A drone has a fixed fin at each end of its stabiliser, made of two skins bonded round a 6.5 mm filling. Design the left skin, which serves both fins; the right one will follow its outline. Each fin needs at least 0.04 m² of side area. It is held by two screws, 86 mm apart fore and aft, in sleeves 8 mm in diameter. From the front screw, the stabiliser's end reaches 31 mm forward and 149 mm back, and 9 mm up and down at its thickest. The fin should cover it. A sideways gust at 120 km/h pushes with about 24 N, centred some 120 mm above the screws. The part lives outdoors, from -20 to +40 °C. With two in each aircraft, 100 are made a year.

Two shallow shells round a filling make a light, stiff plate, so this half is thermoformed from PC-ABS, 4 mm deep with a 0.75 mm wall, then drilled and painted.

The outline is 186 mm long at the foot and about 116 mm at the top. It rises 275 mm above the screws, which gives about 0.044 m². The foot reaches past the stabiliser's nose and below its underside.

The rim is rounded with a 5.5 mm radius, more than the half's depth. At the seam the wall therefore still leans by about 16°, which lets it off the mould.

The gust's moment is 24 x 0.12 = 2.9 N m. Carried as a couple by two skins about 7.25 mm apart, it gives 400 N in each, or 400 / (170 x 0.75) = 3 MPa. The wall could be thinner for strength alone.

Two 8.2 mm holes pass the sleeves, so the screws clamp metal and don't crush the fin.

CAD program (build123d, mm):

```python
"""Fin left skin, lying flat with its outside down.

The aircraft's y (forward) is drawn along x, and its z (up) along y. The front screw is at (-1287, 657), and the fin's middle plane at z = 0.
"""

from build123d import *

SEAM = 0.08  # half the glue line between two skins
PLAY = 0.2  # sleeves in their holes, on the diameter
STAB_AT = (0, -1256, 657)
FIN = [(-1436, 653, 4), (-1365, 634, 200), (-1288, 627, 80), (-1246, 646, 20), (-1316, 932, 12), (-1376, 928, 200), (-1432, 919, 7)]  # y, z, corner radius
FIN_THICK = 8
FIN_EDGE = 5.5
FIN_WALL = 0.75
FIN_SCREWS = (-31, -117)
GROMMET = (12, 8, 1)


def glue_line(point, way):
    """The plane at which a skin is trimmed, just short of its seam."""
    return Plane(point, z_dir=way).offset(SEAM)


def holes(diameter, places):
    with BuildSketch() as pattern:
        with Locations(*places):
            Circle(diameter / 2)
    return pattern.sketch


def fin_outline(inset):
    with BuildSketch() as outline:
        Polygon(*[(y, z) for y, z, _ in FIN], align=None)
        for y, z, radius in FIN:
            fillet(outline.vertices().sort_by_distance((y, z, 0))[0], max(radius, FIN_EDGE + 1))
        if inset:
            offset(amount=-inset)
    return outline.sketch


def fin_body(face, inset=0.0, skirt=0.0):
    """Half a fin, lying flat: a plate with a rounded rim."""
    top, root = FIN_THICK / 2 - inset, -FIN_THICK
    with BuildPart() as body:
        extrude(Pos(0, 0, face * root) * fin_outline(inset), top - root, dir=(0, 0, face))
        fillet(body.faces().sort_by(Axis((0, 0, 0), (0, 0, face)))[-1].edges(), FIN_EDGE - inset)
        split(bisect_by=Plane((0, 0, -face * skirt), z_dir=(0, 0, face)))
    return body.part


FIN_HOLES = [(STAB_AT[1] + y, STAB_AT[2]) for y in FIN_SCREWS]
face = -1

with BuildPart() as half:
    add(fin_body(face))
    add(fin_body(face, FIN_WALL, 1), mode=Mode.SUBTRACT)
    extrude(holes(GROMMET[1] + PLAY, FIN_HOLES), FIN_THICK, both=True, mode=Mode.SUBTRACT)
    split(bisect_by=glue_line((0, 0, 0), (0, 0, face)))

result = half.part
```
